Behind a robot's elbow block lie plugs, cables and an earth screw that technicians must reach. Design the lid over them.

The datum is the block's rear face, with the forearm's roll axis as centre. The block's outline is 76 mm wide and 76 high: a half circle of radius 38 below, corners of radius 15 above, and a ridge of 0.5 mm along the top. The lid should carry on that outline. Two M3 threads, 6 deep, lie 28.5 mm above the axis and 28.5 to each side. The earth screw's head stands 5.5 mm off the face, 26 above the axis. Keep 9 mm clear behind the face for cables.

The elbow swings between two prongs of the upper arm that are 88 mm apart. The lid carries no load but a knock. Yearly need: 150.

A shallow lid is enough: 13 mm deep with a 2 mm wall, so 11 mm stays free for cables and 5.5 mm over the earth screw. At 76 mm wide it passes the prongs with 6 mm a side. I sinter it in PA12 and paint it, since 150 a year would not repay a mould.

The rear edge is rounded by 9 mm, and that decides how the screw holes are closed. The two threads lie so near the corners that the surface has already dropped 2.1 mm at the outer side of each cap. The cap seats are therefore sunk 2.3 mm below the flat back, so that each seat stays closed all round.

Hollow 9 mm posts lead down to the block, with a 2 mm floor under each M3 head. Both screws are at the top, and the lower rim simply rests against the block.

The part in build123d (millimetres):

```python
"""Elbow cover. The origin lies on the axis that the elbow swings about, with x forward along the forearm and z up.
The block's rear face is at x = -42, and the forearm's roll axis at y = 0, z = 50."""

import math
from dataclasses import dataclass
from build123d import *

PITCH = {2: 0.4, 2.5: 0.45, 3: 0.5, 4: 0.7, 5: 0.8, 6: 1.0, 8: 1.25}
CLEAR = {2: 2.4, 2.5: 2.9, 3: 3.4, 4: 4.5, 5: 5.5, 6: 6.6, 8: 9}
COUNTERBORE = {2: 4.3, 2.5: 5, 3: 6, 4: 8}
DRAFT = math.tan(math.radians(1.2))
COVER_WALL, POST_D, POST_FLOOR, POST_ROOT = 2, 9, 2, (12, 3.5)
CAP_HEAD_D, CAP_SUNK, PRY_NOTCH = 7.4, 0.9, (2.5, 5, 0.5)  # the notch lets a blade under a cap's head
UP, DOWN = (Align.CENTER, Align.CENTER, Align.MIN), (Align.CENTER, Align.CENTER, Align.MAX)
X = Vector(1, 0, 0)
Y = Vector(0, 1, 0)


@dataclass(frozen=True, eq=False)
class Holes:
    """Like holes. Each place is a mouth, with its z pointing out of the metal."""
    at: list
    d: float
    depth: float
    kind: str = "drilled"  # or "tapped", "reamed"
    through: bool = False
    counterbore: tuple = ()  # diameter, depth
    countersink: float = 0
    fine: float = 0

    @property
    def pitch(self):
        return self.fine or PITCH[self.d]

    @property
    def pilot(self):
        """Diameter and depth of the drill that goes before the tap or reamer."""
        if self.kind == "tapped":
            return self.d - self.pitch, self.depth + (0 if self.through else 3 * self.pitch)
        if self.kind == "reamed":
            return round(self.d - 0.2, 1), self.depth + (0 if self.through else 1.6)
        return self.d, self.depth

    def seats(self, lift=0):
        return [place * Pos(0, 0, lift) for place in self.at]


def tapped(at, d, depth, through=False, **more):
    return Holes(at, d, depth, "tapped", through, **more)


def facing(way, x, y, z):
    """A place on a face that looks that way."""
    return Plane((x, y, z), x_dir=Y if abs(way.X) > 0.5 else X, z_dir=way).location


def level(z):
    return Pos(0, 0, z)


ELBOW_OFFSET = 50
BLOCK_HALF = 38
BLOCK_CORNER = 15
BLOCK_END = 42
ELBOW_BACK, ELBOW_EDGE = -55, 9
ELBOW_COVER_AT = 28.5
NOSE_TAPS, REAR_TAPS = (tapped([facing(way * X, way * BLOCK_END, y, ELBOW_OFFSET + ELBOW_COVER_AT) for y in (-ELBOW_COVER_AT, ELBOW_COVER_AT)], 3, 6) for way in (1, -1))
REAR_CAPS = 53.6


def contour(circles, grow=0):
    """The face inside a line laid anticlockwise round (x, y, r) circles like a belt; a negative radius is a hollow."""
    circles = [(Vector(x, y), r + grow) for x, y, r in circles]
    normals = []
    for (a, ra), (b, rb) in zip(circles, circles[1:] + circles[:1]):
        normals.append(math.atan2((b - a).Y, (b - a).X) - math.acos((ra - rb) / (b - a).length))
    edges = []
    for k, (centre, r) in enumerate(circles):
        come, go = normals[k - 1], normals[k]
        sweep = (go - come) % math.tau if r > 0 else -((come - go) % math.tau)
        arc = [centre + Vector(math.cos(a), math.sin(a)) * r for a in (come, come + sweep / 2, go)]
        after, r_after = circles[(k + 1) % len(circles)]
        edges += [Edge.make_three_point_arc(*arc), Edge.make_line(arc[2], after + Vector(math.cos(go), math.sin(go)) * r_after)]
    return Face(Wire(edges))


def across(x, z=0):
    return Plane((x, 0, z), x_dir=Y, z_dir=X)


def block_section(half, corner):
    """The elbow's section: round below, two shoulders above, and a low ridge for draft."""
    e = half - corner
    return [(0, 0, half), (e, e * (1 - DRAFT), corner), (0, e, corner), (-e, e * (1 - DRAFT), corner)]


def cap_seats(seats, crown):
    return [seat * level(crown - CAP_SUNK - seat.position.dot(Plane(seat).z_dir)) for seat in seats]


def screw_posts(seats, skin, crown, notch=PRY_NOTCH):
    """Hollow posts from a cover's skin down to the faces that it is screwed to, each with a seat and a pry notch for its cap."""
    caps = cap_seats(seats, crown)
    for seat, cap in zip(seats, caps):
        add(Solid.make_cylinder(POST_D / 2, 40, Plane(seat)) & skin)
        add(Solid.make_cylinder(POST_ROOT[0] / 2, 40, Plane(cap * level(CAP_SUNK - POST_ROOT[1]))) & skin)
    with Locations(*[seat * level(POST_FLOOR) for seat in seats]):
        Cylinder(COUNTERBORE[3] / 2, 40, align=UP, mode=Mode.SUBTRACT)
        Cylinder(CLEAR[3] / 2, POST_FLOOR, align=DOWN, mode=Mode.SUBTRACT)
    with Locations(*caps):
        Cylinder(CAP_HEAD_D / 2 + 0.1, 20, align=UP, mode=Mode.SUBTRACT)
        with Locations(level(-notch[2])):
            Box(*notch[:2], 20, align=(Align.CENTER, Align.MIN, Align.MIN), mode=Mode.SUBTRACT)


rim, section = across(-BLOCK_END, ELBOW_OFFSET), block_section(BLOCK_HALF, BLOCK_CORNER)
with BuildPart() as room:
    extrude(rim * contour(section, -COVER_WALL), -ELBOW_BACK - BLOCK_END - COVER_WALL, dir=-X)
    fillet(room.edges().group_by(Axis.X)[0], ELBOW_EDGE - COVER_WALL)
with BuildPart() as cover:
    extrude(rim * contour(section), -ELBOW_BACK - BLOCK_END, dir=-X)
    fillet(cover.edges().group_by(Axis.X)[0], ELBOW_EDGE)
    skin = cover.part
    add(room.part, mode=Mode.SUBTRACT)
    screw_posts(REAR_TAPS.at, skin, REAR_CAPS)

result = cover.part
```
